On site, one fastener has to clamp an arrester's lug to its live conductor and then offer a stud for an insulating plug.

Distances are from the lug's rear face, rearward positive:
- Conductor face at -10 mm, with an M12 × 1.75 hole threaded 26 mm deep.
- Lug's hole 13.5 mm across.
- Two washers with 13 mm bores fill 0 to 6 mm and need centring.
- The plug's end sits at 12 mm. It has an M16 female thread and is tightened at 25 Nm.
- The room round the washers is 36 mm across.

Clamping force is 12.5 kN, from 30 Nm on a socket spanner. The fastener is live at 24 kV. Surge current passes directly from lug to conductor. Quantity: 6,000 a year.

Both threads and the spanner grip can come from one brass hexagon bar, 22 mm over flats. Its corners measure 25.4 mm, so there is room for a socket inside 36 mm.

The M12 end is 38 mm long. After 6 mm of washers and 10 mm of lug, 22 mm enters the conductor and 4 mm of thread is left, so the screw clamps before it runs out. At 12.5 kN the thread sees 12,500 / 84.3 = 148 MPa in tension, before torsion. The first 9 mm under the head is plain, which centres both washers.

The hexagon is 6 mm high and ends level with the plug's face. From there a 25 mm M16 stud stands out, with a 4 mm relief at its root so the plug can screw right down. The screw is turned, threaded and tinned.

CAD program (OpenSCAD, mm):

```openscad
// Clamping screw. Clamps the lug to the conductor at 30 Nm (12.5 kN). Its plain shank centres the washers; its rear stud takes the plug.
// z = 0 is the underside of the hexagon, 6 mm behind the lug's rear face; +z points rearward.

$fn = 96;

// the plug's M16
BOLT_D = 16;
BOLT_PITCH = 2;
HEX_AF = 22;
// the conductor's M12, unlike the plug's thread, so that the screw can't go in reversed
CLAMP_D = 12;
CLAMP_PITCH = 1.75;
SCREW_FRONT_L = 38;
SCREW_HEX_L = 6;
SCREW_REAR_L = 25;
RELIEF_W = 4;  // thread reliefs

function root_d(d, pitch) = d - 1.4 * pitch;

// A hexagon with its corners bevelled at 30 degrees, at both ends.
module hexagon(flats, height) {
    across = flats / cos(30);
    middle = flats / 2 + height / 2 / tan(30);
    intersection() {
        linear_extrude(height)
            circle(d = across, $fn = 6);
        rotate_extrude()
            polygon([[0, 0], [flats / 2, 0], [middle, height / 2], [flats / 2, height], [0, height]]);
    }
}

// A thread up from a shoulder at z = 0, with its relief and lead.
module threaded_end(d, pitch, length) {
    root = root_d(d, pitch) / 2;
    rotate_extrude()
        polygon([[0, 0], [root, 0], [root, RELIEF_W], [d / 2, RELIEF_W], [d / 2, length - d / 2 + root],
                 [root, length], [0, length]]);
}

// The M12 end down from z = 0, with a chamfered tip. Its first 9 mm stays plain; the rest is threaded.
module shank(d, pitch, length) {
    root = root_d(d, pitch) / 2;
    rotate_extrude()
        polygon([[0, -length], [root, -length], [d / 2, -length + d / 2 - root], [d / 2, 0], [0, 0]]);
}

union() {
    shank(CLAMP_D, CLAMP_PITCH, SCREW_FRONT_L);
    hexagon(HEX_AF, SCREW_HEX_L);
    translate([0, 0, SCREW_HEX_L])
        threaded_end(BOLT_D, BOLT_PITCH, SCREW_REAR_L);
}
```
